Background: a robot's wrist hangs from the nose of the forearm on a shaft with two 30210 taper roller bearings. Something must hold their inner rings apart and so set the preload.

Requirements, measured along the shaft from the nose's middle:
- The inner rings' facing ends lie at −53 and +53 mm, nominally. The true distance depends on the pair of bearings.
- The shaft is 49.98 mm in diameter and is pushed in last, from one side, past a spacer that nobody can reach by then.
- The nose's bore between the bearings is 80 mm. It turns about the part.
- Grease enters this bore at −40 mm only, and both bearings need it.
- 300 a year.

The bore is 80 mm and the shaft only 50, so a plain sleeve would drop to the bottom of the nose and block the shaft. I give the sleeve a collar of 79 mm in its middle, 24 mm long. With 0.5 mm of play all round, it keeps the sleeve in line until the shaft is through.

The collar would also dam the grease, which enters on one side of it. Four 5 mm holes along the collar, on a 68 mm circle, let it pass to the other bearing.

The rest is a 58 mm sleeve with a bore of 50.2 mm, turned from C45 tube. Its ends are ground to the length that gives its own bearings their preload, nominally 106 mm. A sleeve turned to 106 mm would have nothing left to grind: the width tolerances of two bearings can ask for almost 1 mm more, and with a short sleeve the shaft's nut would overload them. So it is turned to 107.2 mm first.

The bearings also set its outside. Next to the small end of a 30210's rollers, bearing tables allow a shoulder of 58 mm at most, or the cage may rub on it. A 60 mm sleeve would be 2 mm too wide. I keep to 58 mm from end to end, so the ends need no step.

CAD program (build123d, mm):

```python
"""Wrist spacer, as turned. z runs along the shaft; z = 0 is the end that, once ground, lies at -53 mm from the nose's middle."""

import math
from collections import namedtuple
from build123d import *

LEAD_IN = 0.8
PRESS = 0.03
PITCH = {3: 0.5, 4: 0.7, 5: 0.8, 6: 1, 8: 1.25, 10: 1.5, 12: 1.75, 16: 2, 20: 2.5}
NOSE_BORE = 80
SPACER_D = 58  # the widest shoulder that clears the cage at the small end of a 30210's rollers
GRINDING = 1.2  # left on the length, to suit each pair of bearings
WRIST_SEAT = 50
WRIST_BEARINGS = 73
B30210 = (50, 90, 21.75, 20, 17)
RING_CORD, RING_GROOVE = 3, (4, 2.3)  # O-rings: cord, and the groove's width and depth


def polar(radius, angle, about=(0, 0)):
    return about[0] + radius * math.cos(math.radians(angle)), about[1] + radius * math.sin(math.radians(angle))


def circle_of(d, count, first=0):
    return [polar(d / 2, first + 360 * k / count) for k in range(count)]


def up(z, x=0, y=0):
    return Plane((x, y, z), (1, 0, 0), (0, 0, 1))


def outline(plane, corners):
    """A sketch through corners (u, v) or (u, v, radius)."""
    with BuildSketch(plane) as sketch:
        Polygon(*[c[:2] for c in corners], align=None)
        for radius in sorted({c[2] for c in corners if len(c) > 2}):
            fillet([v for v in sketch.vertices() if any(c[2:] == (radius,) and math.dist(c[:2], (v.X, v.Y)) < 0.001 for c in corners)], radius)
    return sketch.sketch


def slotted(plane, start, end, wide):
    with BuildSketch(plane) as sketch:
        SlotArc(Edge.make_line(start, end), wide)
    return sketch.sketch


def stepped(start, steps, way):
    """Points (r, z) along steps (d, z to) of a shaft (way 1) or a bore (way -1), with a lead-in at each outer corner."""
    points, z0, ends = [], start, 0 if way > 0 else math.inf
    for k, (d, z1) in enumerate(steps):
        others = steps[k - 1][0] if k else ends, steps[k + 1][0] if k + 1 < len(steps) else ends
        a, b = (min(LEAD_IN, (z1 - z0) / 4) if d > 20 and way * (d - other) > 3 * LEAD_IN else 0 for other in others)
        points += dict.fromkeys([(d / 2 - way * a, z0), (d / 2, z0 + a), (d / 2, z1 - b), (d / 2 - way * b, z1)])
        z0 = z1
    return points


Turned = namedtuple("Turned", "start outside bore", defaults=(None,))


def half_section(shape):
    bore = shape.bore or [(0, shape.outside[-1][1])]
    return outline(Plane.XZ, stepped(shape.start, shape.outside, 1) + stepped(shape.start, bore, -1)[::-1])


Cut = namedtuple("Cut", "name kind face d depth spots pitch", defaults=(0, 0, ((0, 0),), None))


def machine(cuts):
    """Takes the features out of the part that is being built."""
    holes = []
    for cut in cuts:
        inner, r, deep = 0, (cut.d - PRESS * (cut.kind == "fit")) / 2, -cut.depth
        if cut.kind == "face":
            continue
        if cut.kind in ("slot", "way"):
            holes.append(extrude(slotted(cut.face, *cut.spots, cut.d), deep, mode=Mode.PRIVATE))
            continue
        if cut.kind == "tap":
            pitch = cut.pitch or PITCH[cut.d]
            side = [(r, 0), (r, deep), (r - pitch / 2, deep), (r - pitch / 2, deep - 3 * pitch)]
        elif cut.kind in ("seat", "fit"):
            side = [(r + LEAD_IN, 0), (r, -LEAD_IN), (r, deep)]
        elif cut.kind == "countersink":
            side = [(2.28 * r, 0), (1.1 * r, -1.18 * r), (1.1 * r, deep)]
        elif cut.kind == "groove":
            inner = r + (RING_CORD - RING_GROOVE[0]) / 2
            side = [(inner + RING_GROOVE[0], 0), (inner + RING_GROOVE[0], deep)]
        else:
            side = [(r, 0), (r, deep)]
        with BuildPart() as tool:
            revolve(outline(Plane.XZ, [(inner, 0), *side, (inner, side[-1][1] - 0.6 * r * (cut.kind == "blind"))]), Axis.Z)
        holes += [cut.face.location * Pos(*spot) * tool.part for spot in cut.spots]
    add(holes, mode=Mode.SUBTRACT)


def spacer(outside, bore, length, housing, collar):
    """A spacer whose collar holds it in line in its housing until the shaft is in."""
    return Turned(0, [(outside, (length - collar) / 2), (housing - 1, (length + collar) / 2), (outside, length)], [(bore + 0.2, length)])


def grease_ways(shape):
    (outside, z0), (collar, z1), _ = shape.outside
    return [Cut("grease ways", "drill", up(z1), 5, z1 - z0, circle_of(round((outside + collar) / 2), 4))]


WRIST_SPACER = spacer(SPACER_D, WRIST_SEAT, 2 * (WRIST_BEARINGS - B30210[3]) + GRINDING, NOSE_BORE, 24)
shape = WRIST_SPACER
cuts = grease_ways(WRIST_SPACER)

with BuildPart() as piece:
    revolve(half_section(shape), Axis.Z)
    if cuts:
        machine(cuts)

result = piece.part
```
